Each rod of an ankle rehabilitation robot ends in a 26 mm ball, and this part is the cup that ties the ball to a crank or to a bent plate under the footplate. From the ball's centre, a bronze seat of 30 mm outside diameter reaches 11 mm down, and a bronze cap with an M36 x 1.5 thread and an 11 mm skirt closes the joint, with its stop face on the centre's plane. The supporting face lies 22 mm down. Behind it is either a 14 mm thick pad tapped M10, or a 6 mm plate with a 10.5 mm hole and room for an 8.4 mm nut. The rod pushes or pulls with up to 1.9 kN, as much as 54° off the cup's axis. Make 18 a year, for dry rooms.

One cup has to suit two mountings. An M10 shank of 14.5 mm fills the 14 mm pad and also passes 6 mm of plate and an 8.4 mm nut, so all 18 are alike. That suits bar turning, shank first, then cup and thread.

The seat drops into a 30 mm bore, 11 mm deep, so its top is flush with the rim that stops the cap. An 18 mm relief goes on to 14 mm. Below it 8 mm of solid steel remain, and the 27 mm spanner flats are cut there, not beside a thin wall.

The body is 33 mm across, under the root of the M36 thread, so the threading tool runs out freely.

Sideways the ball gives 1.9 kN × sin 54° × 22 mm = 34 N m. Over the 13.5 mm from axis to flat, that needs 2.5 kN of clamping, and 1.1 kN more when the rod pulls. Slipping asks for more and sets the tightening: at a friction of 0.15, the side force of 1.9 kN × sin 54° = 1.54 kN needs 10.3 kN, and 11.4 kN when the rod pulls. In the 7.8 mm neck that makes 240 N/mm², and some 320 N/mm² with the twist of tightening. A torque wrench scatters, though: where the loosest shank is to get 11.4 kN, the tightest gets about 1.6 times as much, 18 kN and some 510 N/mm². Free-cutting bar of up to 40 mm yields at about 375 N/mm² even when cold-drawn, so in that steel, as now specified, the M10 shank can't surely give it. The socket must be turned from quenched and tempered 42CrMo4, which yields at about 750 N/mm² in this size.

The part in build123d (millimetres):

```python
"""Socket."""

from build123d import *

SHANK_RELIEF = (7.8, 2.5)
SOCKET_THREAD = 36
SOCKET_THREAD_L = 9
SOCKET_D, SOCKET_H, SOCKET_FLATS, SHANK_D, SHANK_L = 33, 22, 27, 10, 14.5
BALL_SEAT_D, BALL_SEAT_H, BALL_SEAT_BORE, SOCKET_DEPTH = 30, 11, 18, 14


def section(*corners):
    """The corners as (radius, z, arc), with their chamfers cut."""
    spots = [Vector(c[0] / 2, c[1]) for c in corners]
    out = []
    for k, (here, corner) in enumerate(zip(spots, corners)):
        size, arc = (*corner[2:], 0, 0)[:2]
        cut = [here + (other - here).normalized() * size for other in (spots[k - 1], spots[(k + 1) % len(spots)])] if size else [here]
        out += [(p.X, p.Y, arc) for p in cut]
    return out


SOCKET = section(
    (0, -SOCKET_H - SHANK_L), (SHANK_D, -SOCKET_H - SHANK_L, 1), (SHANK_D, -SOCKET_H - SHANK_RELIEF[1]), (SHANK_RELIEF[0], -SOCKET_H - SHANK_RELIEF[1]), (SHANK_RELIEF[0], -SOCKET_H),
    (SOCKET_D, -SOCKET_H, 1.5), (SOCKET_D, -SOCKET_THREAD_L), (SOCKET_THREAD, -SOCKET_THREAD_L), (SOCKET_THREAD, 0, 1),
    (BALL_SEAT_D, 0, 0.3), (BALL_SEAT_D, -BALL_SEAT_H), (BALL_SEAT_BORE, -BALL_SEAT_H), (BALL_SEAT_BORE, -SOCKET_DEPTH), (0, -SOCKET_DEPTH))
UP = (Align.CENTER, Align.CENTER, Align.MIN)


def half_section(corners):
    with BuildSketch(Plane.XZ, mode=Mode.PRIVATE) as half:
        with BuildLine():
            for (r0, z0, arc), (r1, z1, _) in zip(corners, corners[1:] + corners[:1]):
                if arc:
                    ThreePointArc((r0, z0), Vector(r0 + r1, z0 + z1).normalized() * arc, (r1, z1))
                else:
                    Line((r0, z0), (r1, z1))
        make_face()
    return half.sketch


def turned(corners):
    revolve(half_section(corners), axis=Axis.Z)


def flat(x, z0, z1, way=1):
    """A flat that faces along x."""
    with Locations((way * (x + 10), 0, z0)):
        Box(20, 60, z1 - z0, align=UP, mode=Mode.SUBTRACT)


with BuildPart() as socket:
    turned(SOCKET)
    for way in (-1, 1):
        flat(SOCKET_FLATS / 2, -SOCKET_H, -SOCKET_DEPTH, way)

result = socket.part
```
